- Needed: 200 a year, for a bench flow cell clamped by hand.
- Job: lead liquid from two tube ports to a small chamber in the middle, and take the clamp force. Users look through it.
- Datum: centre of the underside.
- Underneath: a clear acrylic layer, joined over the whole face and cut to this part's outline, with 0.8 mm holes at x = ±3.5, y = 0.
- Ports, at x = ±24.5, y = 0: bore 0.8 mm, spigot 6 mm across and 0.5 mm long that must bottom, with 0.1 mm left for glue under a 10 mm flange. An O-ring in the spigot's end, 2.5 mm inside and 1 mm thick, seals against the plate round the bore and keeps the liquid from the glue. The glue spreads to 12 mm.
- Clamp: M3 screws at (±15, ±15.5), which also locate the plate. Each nut has a 9 mm foot and presses with 40 N.
- The glass that carries the stack ends at y = ±12.5; the force should land close to that edge.
- Water at 0.5 mL/min and 1 bar, 10 to 45 °C, no glue or metal in its path.
- Thickness: 3 mm at most, so that the nuts get their thread.

Liquid has to travel 21 mm from each port to the middle without meeting glue. A groove in the underside, closed by heat-bonding the lower layer, does that. Cast acrylic bonds this way, stays clear and is milled from 1.5 mm sheet.

A pointed cutter engraves each groove 0.5 mm wide at 60 degrees, so it is 0.43 mm deep. At 0.5 mL/min it loses about 520 Pa, little beside 1 bar. Spot faces 6.2 mm across and 0.4 mm deep centre the spigots and set the 0.1 mm glue line. They leave 0.67 mm of acrylic above the groove.

The plate is 61 mm long, just enough for the 12 mm of glue at each port, and 25 mm wide like the glass. Four ears reach 2.5 mm further and end in open 3.4 mm notches, with 0.2 mm of play round the screws. Each nut bears on about 19 mm², or 2 MPa, centred some 0.3 mm outside the edge of the glass, so the ears hardly bend.

The part in CadQuery (millimetres):

```python
"""Channel plate. A V-groove in the underside runs from each port's hole to above the chamber."""

from math import radians, tan
import cadquery as cq

STUD_DX, STUD_DY = 30, 31
PLATE_L, PLATE_W, PLATE_R, PORT_DX = 61, 25, 1, 49
PLATE_T = 1.5
VIA_DX = 7
BORE_D = 0.8
GROOVE_W, GROOVE_ANGLE = 0.5, 60
GROOVE_DEPTH = GROOVE_W / 2 / tan(radians(GROOVE_ANGLE / 2))
EAR_R, EAR_H, EAR_BLEND, NOTCH_D = 5, 2.5, 2, 3.4  # an ear under each thumb nut, notched for the stud
SPOT_D = 6.2
SPOT_DEPTH = 0.4

ears = (
    cq.Workplane("XY")
    .rarray(STUD_DX, PLATE_W + 2 * (EAR_H - EAR_R), 2, 2)
    .circle(EAR_R)
    .extrude(PLATE_T)
)

plate = (
    cq.Workplane("XY")
    .box(PLATE_L, PLATE_W, PLATE_T, centered=(True, True, False))
    .edges("|Z")
    .fillet(PLATE_R)
    .union(ears)
    .edges("|Z")
    .filter(lambda root: abs(root.Center().x) < STUD_DX / 2 + EAR_R)
    .fillet(EAR_BLEND)
    .faces(">Z")
    .workplane(origin=(0, 0, 0))
    .rarray(STUD_DX, STUD_DY, 2, 2)
    .hole(NOTCH_D)
)

for side in (-1, 1):
    groove = (
        cq.Workplane("YZ", origin=(side * VIA_DX / 2, 0, 0))
        .polyline([(-GROOVE_W / 2, 0), (GROOVE_W / 2, 0), (0, GROOVE_DEPTH)])
        .close()
        .extrude(side * (PORT_DX - VIA_DX) / 2)
    )
    groove_end = (
        cq.Workplane("YZ", origin=(side * VIA_DX / 2, 0, 0))
        .polyline([(0, 0), (GROOVE_W / 2, 0), (0, GROOVE_DEPTH)])
        .close()
        .revolve(360, (0, 0, 0), (0, 1, 0))
    )
    plate = plate.cut(groove).cut(groove_end)

plate = (
    plate.faces(">Z")
    .workplane(origin=(0, 0, 0))
    .pushPoints([(-PORT_DX / 2, 0), (PORT_DX / 2, 0)])
    .cboreHole(BORE_D, SPOT_D, SPOT_DEPTH)
)

result = plate
```
